A tool rack beside a robot arm stands on four corner posts. This panel closes one of its two narrow ends. Heights count from the posts' lower ends, widths from the middle.
- Posts: 20 mm square, centres at ±82 mm. Their facing slots are 3.2 mm wide and 5 mm deep, with floors at ±77 mm.
- Machine feet under the posts end at height 0 and can carry the panel.
- Loose corner blocks are set on the posts later. They fill heights 224 to 240 mm, with inner faces at ±72 mm, and the panel must not hinder them.
- An angle rail lies across the outside. The underside of its level leg is at 240 mm. Two M3 screws come through it at ±56 mm, height 235 mm.
- Nobody can hold a nut inside the closed rack.
- Load: knocks only. Indoors, black like the rack.
- 8,000 a year.

The panel only has to fill the opening and take two screws, so it is flat 3 mm aluminium 5052, which fits the 3.2 mm slots with room for adhesive. At 8,000 a year with one plain outline it is blanked, then tapped and powder coated. The coat adds about 0.08 mm a face, which would leave only 0.04 mm of the slots' 0.2 mm play for adhesive, and it would clog the threads. So the 4.7 mm at each side that stand in the slots are masked on both faces, and the two threads are plugged.

It is 153.4 mm wide, which leaves 0.3 mm at each slot's floor. It stands on the feet and is 239.5 mm high, so it stops 0.5 mm under the rail and can't hold the rail up.

Both upper corners are notched from 223 mm upward and in to ±71 mm. That is 1 mm clear of the corner blocks, which can then seat squarely on their posts.

The two M3 holes are threaded in the sheet itself. Three millimetres give six turns, enough to draw the rail against the panel, and no nut is needed inside.

CAD program (CadQuery, mm):

```python
"""End panel, drawn lying flat: y is the height, counted from under the machine feet, 8 mm below the posts' lower ends."""

import cadquery as cq

# the rack's sizes; top and screw_z count from under the feet
w = 164
top = 252
foot = 8
post = 20
slot = 5
panel = 3
rail = 4
screw_x = 56
screw_z = 243

POST_SEAM = top - post  # over it a corner block stands between the rails' ends
POST_HALF = post / 2
SLOT_FLOOR = slot - POST_HALF

hole = 3
t = panel

result = (
    cq.Workplane("XY")
    .moveTo(0, foot)
    .rect(w + 2 * SLOT_FLOOR - 0.6, top - rail - 0.5 - foot, centered=(True, False))
    .extrude(t)
    # its upper corners stay out of the corner blocks
    .pushPoints([(-w / 2, POST_SEAM - 1), (w / 2, POST_SEAM - 1)])
    .rect(post + 2, post, centered=(True, False))
    .cutBlind(t)
    .pushPoints([(-screw_x, screw_z), (screw_x, screw_z)])
    .circle(hole / 2)
    .cutBlind(t)
)
```
